Design the piece that closes the top of a box in a platform's frame and takes the load from the ball joint below it.

The box is formed by welded steel tubes, 50 mm high, with 2.5 mm corner radii. From the frame's centre, its opening runs from 425 to 550 mm, and 70 mm to each side. The payload may rest on your piece or on the tubes, so the tops must be flush.

Two lugs are welded underneath. They are 9.5 mm thick and 40 mm long, centred at 525 mm, with their middles 23.8 mm to each side. The joint pushes up through them with 1,007 N standing, and about twice that in a hard stop. Sixty a year.

The plate fills the opening exactly: 125 x 140 mm. The tubes' rounded corners leave a groove along its edges for the weld, which is then ground flush.

It bends most when the payload rests on the tubes and the joint pushes up between them. I count only a 40 mm wide strip, as long as the lugs, spanning the 140 mm. Each lug brings 504 N at 46.2 mm from the tube, so the moment is 23.3 N m. At 6.35 mm thickness the strip's modulus is 269 mm³, which gives 87 MPa, and 173 MPa in a hard stop. The rest of the plate and the rim's edge help.

S235 welds well to tubes and lugs. The plate is laser cut, and small enough to be tumbled. It has no holes, because the lugs are welded on.

CAD program (build123d, mm):

```python
"""Middle corner plate."""

from build123d import *

TUBE_W = 25
RIM_IN = 550
BOX_IN = 400
BOX_HALF = 95
BOX_START = BOX_IN + TUBE_W
BOX_ROOM = BOX_HALF - TUBE_W
CORNER_PLATE_T = 6.35
right = RIM_IN
left = RIM_IN

with BuildPart() as plate:
    with BuildSketch():
        Polygon((BOX_START, -BOX_ROOM), (right, -BOX_ROOM), (left, BOX_ROOM), (BOX_START, BOX_ROOM), align=None)
    extrude(amount=CORNER_PLATE_T)

result = plate.part
```
